Twenty of these wedges lock a 53.3 mm hub to a 70 mm outer track when the hub drives, and let go when the track runs ahead. They share peaks of 150 Nm and rare kickbacks of 450 Nm; oiled friction may be as low as 0.06, and contact pressure should stay under 4,000 MPa. They travel with the outer track, should touch the hub up to 400 rpm and be off it by 1,600.

A garter spring with a 2 mm coil, on a 65.2 mm mean circle, pulls them inwards at mid-length, each with about 0.4 N. They stand 18 degrees apart between upright 1.5 mm wires on a 28.4 mm radius, which should keep them from falling inwards when the hub is out. Two flat rings leave them 11.6 mm endwise. That makes 600,000 a year, so each must be very cheap.

Head and foot are arcs of 4.3 mm radius on centres 0.43 mm apart, so rolling one way makes the sprag taller, by 0.32 mm in 45°. The line between its contacts leans 2.7° at first and about 3.2° at most; friction of 0.06 holds up to 3.4°. With a length of 11 mm the hub sees about 3,700 MPa at 450 Nm. The round foot is wider than the gap between the wires, so they cradle it.

A 2.2 mm slot takes the spring. Its ridge lies about 2 mm beside the foot's contact, so the pull stands the sprag up against both tracks. At speed its weight tips it the other way, by estimate at about 1,000 rpm, which needs a test. After 15° the heel lies on the outer track, with the foot 0.08 mm off the hub.

Grinding would cost too much. Round 100Cr6 wire is cut, trimmed through a profile die, slotted, hardened through, tumbled and sorted by height, so one section runs the whole length, but for the slot.

The part in CadQuery (millimetres):

```python
"""Sprag. Its origin is the centre of the head cam, at one end, and +x points away from the clutch's axis."""

from math import asin, cos, degrees, radians, sin
import cadquery as cq

track_d = 70
hub_d = 53.3
sprag_length = 11
cam_r, corner_r = 4.3, 0.5  # of head and foot
grip_angle = 2.7  # lean of the line between its contacts; all along the cams it stays under the 3.4 at which oiled steel slips
head_end, foot_start, foot_end = 52, 125, 275  # where the cams end; they rise 0.3 in 45 degrees of roll, of which 150 Nm takes 0.06
release_angle, heel_arc = 15, 6  # tipped so far by speed, its heel lies on the outer track and its foot is 0.08 off the hub
slot_width, saddle_r, saddle_angle, saddle_slopes = 2.2, 2, -4, (-25, 45)  # the spring bears beside the foot, and so stands the sprag up
sprag_circle_r = track_d / 2 - cam_r  # the centres of the head cams
coil_d, spring_d, spring_bite = 2, 65.2, 0.03
foot_lag = grip_angle - degrees(asin(hub_d / track_d * sin(radians(grip_angle))))  # of a sprag's foot behind its head


def radial(r, angle):
    return cq.Vector(r * cos(radians(angle)), r * sin(radians(angle)))


clutch_axis = cq.Vector(-sprag_circle_r, 0)
foot_centre = clutch_axis + radial(hub_d / 2 + cam_r, -foot_lag)
saddle_centre = clutch_axis + radial((spring_d - coil_d) / 2 + spring_bite - saddle_r, saddle_angle)


def sprag_section():
    """Two cams on offset centres. The round foot is wider than the cage's bars stand apart, so they cradle it when the hub is out."""
    return (
        cq.Sketch()
        .arc(radial(-sprag_circle_r, -release_angle), track_d / 2, -release_angle - heel_arc, heel_arc)  # heel
        .arc(cq.Vector(0, 0), cam_r, -release_angle, release_angle + head_end)  # head
        .segment(foot_centre + radial(cam_r, foot_start))
        .arc(foot_centre, cam_r, foot_start, foot_end - foot_start)  # foot
        .close()
        .assemble()
        .vertices("not >X")  # all but the smooth joint of heel and head
        .fillet(corner_r)
        .reset()
    )


def saddle_section():
    """The ridge under the spring, and the room beyond it."""
    reach = 2 * cam_r
    start, end = saddle_slopes
    first = saddle_centre + radial(saddle_r, start) - radial(reach, start + 90)
    last = saddle_centre + radial(saddle_r, end) + radial(reach, end + 90)
    return (
        cq.Sketch()
        .arc(saddle_centre, saddle_r, start, end - start)
        .segment(last)
        .segment(cq.Vector(reach, last.y))
        .segment(cq.Vector(reach, first.y))
        .segment(first)
        .close()
        .assemble()
    )


slot = (
    cq.Workplane("XY", origin=(0, 0, sprag_length / 2))
    .placeSketch(saddle_section())
    .extrude(slot_width / 2, both=True)
)
sprag = cq.Workplane("XY").placeSketch(sprag_section()).extrude(sprag_length).cut(slot)

result = sprag
```
